A bought swivel caster bolts up against this piece, which is welded to a steel gusset on a robot's suspension arm. Take the swivel's axis as datum. The caster's top plate is 100 wide, 115 long and 5 thick, with 11 mm holes on 70 x 85, and its screws go in from below. The gusset is 12 thick and stands on the centreline. Its two jaws, 12.2 apart, meet the pad from one end, with their throat 80 before the axis. The lower jaw ends 66 before the axis, and the upper one runs over the pad to 46 past it. Each is welded with 5 mm fillets on both sides.

The caster carries up to 1.75 kN with its wheels 30 off the axis in any direction, and must stand true after welding. 1,200 are needed a year.

Welding will warp whatever I cut, and the caster must stand true, so the seat is finished last. The blank is laser-cut from 12 mm S355. Once it is welded in, 1 mm is milled off the caster's seat and the four M10 holes are tapped. The 11 mm left gives seven pitches of thread, so no loose nuts are needed above.

The plate matches the caster's 100 x 115. A tongue that tapers to 40 wide reaches back 90, and a 10 mm slot in its end straddles the gusset, which centres the pad for welding.

If the wheels trail sideways, one side of the seat takes 875 + 1750 x 30 / 70 = 1625 N. That makes about 20 MPa at the gusset's face, and two windows of 24 x 52, which save about 0.2 kg, raise it only to 22. The web between them stays 26 wide, enough for the gusset and its two fillets.

CAD program (FreeCAD, mm):

```python
"""Caster pad. About the caster's swivel. The slot in its tongue, at -y, straddles the gusset."""

import FreeCAD as App
import Part
from FreeCAD import Vector

SIDES = (1, -1)  # right (+x), then left
ENDS = (-1, 1)  # front, then rear
PLAY = 0.2
CASTER_PLATE = (100, 115, 5)
CASTER_HOLES = [(s * 35, e * 42.5) for s in SIDES for e in ENDS]  # standard caster plate, M10 on 70 x 85
PAD_T, PAD_SKIM, PAD_WINDOW = 12, 1, (24, 52)  # the caster's seat is milled PAD_SKIM deep after welding
PAD_TONGUE = (40, 90)
PAD_LAP = 10
GUSSET_T = 12


def outline(corners, t):
    """A plate of thickness t through corners (x, y) or (x, y, radius)."""
    points = [Vector(c[0], c[1], 0) for c in corners]
    plate = Part.Face(Part.makePolygon(points + points[:1])).extrude(Vector(0, 0, t))
    for x, y, radius in (c for c in corners if len(c) > 2):
        middle = Vector(x, y, t / 2)
        plate = plate.makeFillet(radius, [e for e in plate.Edges if e.CenterOfMass.distanceToPoint(middle) < 0.001])
    return plate


def mirrored(half):
    """The corners of a half and of its mirror image across x = 0."""
    return half + [(-c[0], *c[1:]) for c in reversed(half)]


def circles(points, d, t):
    """Cutters for holes through a plate of thickness t."""
    return [Part.makeCylinder(d / 2, t, Vector(x, y, 0)) for x, y in points]


def slots(points, w, h, t):
    """Cutters for slots for tabs of w x h through a plate of thickness t."""
    w, h = w + PLAY, h + PLAY
    return [Part.makeBox(w, h, t, Vector(x - w / 2, y - h / 2, 0)) for x, y in points]


def windows(points, w, h, t):
    """Cutters for round-ended windows, w wide and h long along y, through a plate of thickness t."""
    r, s = w / 2, (h - w) / 2
    a, b, c, d = Vector(r, -s, 0), Vector(r, s, 0), Vector(-r, s, 0), Vector(-r, -s, 0)
    wire = Part.Wire([
        Part.LineSegment(a, b).toShape(),
        Part.Arc(b, Vector(0, h / 2, 0), c).toShape(),
        Part.LineSegment(c, d).toShape(),
        Part.Arc(d, Vector(0, -h / 2, 0), a).toShape(),
    ])
    window = Part.Face(wire).extrude(Vector(0, 0, t))
    return [window.translated(Vector(x, y, 0)) for x, y in points]


PAD_SEAT = CASTER_PLATE[1] / 2 + 1.5  # the milled seat begins this far before the swivel

half, end, (width, reach) = CASTER_PLATE[0] / 2, CASTER_PLATE[1] / 2, PAD_TONGUE
pad = outline(mirrored([(width / 2, -reach, 5), (half, -end, 15), (half, end, 8)]), PAD_T)
pad = pad.cut(
    slots([(0, -reach)], GUSSET_T, 2 * PAD_LAP - PLAY, PAD_T)
    + circles(CASTER_HOLES, 10, PAD_T)
    + windows([(s * half / 2, 0) for s in SIDES], *PAD_WINDOW, PAD_T)
)
pad = pad.cut(Part.makeBox(2 * half, 2 * PAD_SEAT, PAD_SKIM, Vector(-half, -PAD_SEAT, 0)))

result = pad.removeSplitter()
Part.show(result)
```
